- Sets how fast trapped air escapes at the end of an air cylinder's stroke; two per cylinder, 2,400 a year.
- Datum: the sharp edge of a 1.5 mm orifice. Distances run outward along the hole.
- The trapped air enters by a 1.8 mm drilling in the hole's side, centred at about 1.1 mm, and leaves through the orifice.
- Thread in the hole: M3 × 0.35, from 0.9 to 4.1 mm.
- Smooth bore: 4.0 mm from there outward, for an O-ring 2.5 × 1.
- After fitting, a lip with a 3.4 mm hole is staked in, its underside at 7.2 mm. The needle must stop against it about two turns open, with the O-ring still in the smooth bore.
- The outer surface of the cylinder is at 8.45 mm; nothing may stand proud.
- Turned by a small screwdriver through the lip. The setting must not drift under vibration.
- Up to 17 bar, possibly wet air.

Fine control needs a slim cone and a fine thread. The tip widens from 0.8 to 1.9 mm over 1 mm, so it closes on the 1.5 mm edge. One turn lifts it 0.35 mm. Two turns open about π × 1.2 × 0.34 = 1.3 mm².

Behind the thread is a 3.9 mm land with the O-ring groove, 2.5 mm at its root. In the 4 mm bore the 1 mm cord is squeezed to 0.75 mm. That seals, and its drag keeps the setting.

The land ends in a shoulder 7.1 mm from the tip. It meets the staked lip just past two turns, so the needle can't be blown out. Only a 3 mm neck passes through the lip. It carries a 1.2 mm slot and stays below the surface.

Type 303 stainless resists wet air and cuts cleanly at this size. Cone, groove and thread are turned in one chucking, which keeps the cone true to the thread.

CAD program (CadQuery, mm):

```python
"""Cushion needle. z runs outward from its tip, which lies 0.64 mm inward of the orifice's edge when closed."""

import cadquery as cq

M3_FINE = (3, 0.35, 2.65)  # M3 x 0.35
NEEDLE_BORE = 4
NEEDLE_TIP_D = 0.8
NEEDLE_CONE = (1.9, 1)
NEEDLE_STEM_TO, NEEDLE_THREAD_FROM, NEEDLE_RELIEF = 1.4, 1.95, (2.5, 3.8, 1.1)  # the relief: diameter, from, width
NEEDLE_LAND_D, NEEDLE_LAND_TO = 3.9, 7.1  # this shoulder meets the staked lip
NEEDLE_GROOVE = (2.5, 5.3, 1.3)  # for O-ring 2.5 x 1, whose drag keeps the setting
NEEDLE_NECK_D, NEEDLE_L, NEEDLE_SLOT = 3, 7.9, (1.2, 0.7)


def profile(*points):
    """Half the section of a round piece, from (diameter, z) corners."""
    return cq.Workplane("XZ").polyline([(d / 2, z) for d, z in points]).close()


def groove(d, start, width, to):
    """Half the section of a groove between diameters d and to."""
    return profile((d, start), (to, start), (to, start + width), (d, start + width))


(cone_d, cone_l), land_z = NEEDLE_CONE, sum(NEEDLE_RELIEF[1:])
needle = profile(
    (0, 0), (NEEDLE_TIP_D, 0), (cone_d, cone_l), (cone_d, NEEDLE_STEM_TO), (M3_FINE[0], NEEDLE_THREAD_FROM), (M3_FINE[0], land_z),
    (NEEDLE_LAND_D, land_z), (NEEDLE_LAND_D, NEEDLE_LAND_TO), (NEEDLE_NECK_D, NEEDLE_LAND_TO), (NEEDLE_NECK_D, NEEDLE_L), (0, NEEDLE_L),
).revolve(360, (0, 0, 0), (0, 1, 0))
for cut in (NEEDLE_RELIEF, NEEDLE_GROOVE):
    needle = needle.cut(groove(*cut, NEEDLE_BORE).revolve(360, (0, 0, 0), (0, 1, 0)))

slot_w, slot_depth = NEEDLE_SLOT
slot = cq.Workplane("XY", origin=(0, 0, NEEDLE_L)).rect(NEEDLE_BORE, slot_w).extrude(-slot_depth)

result = needle.cut(slot)
```
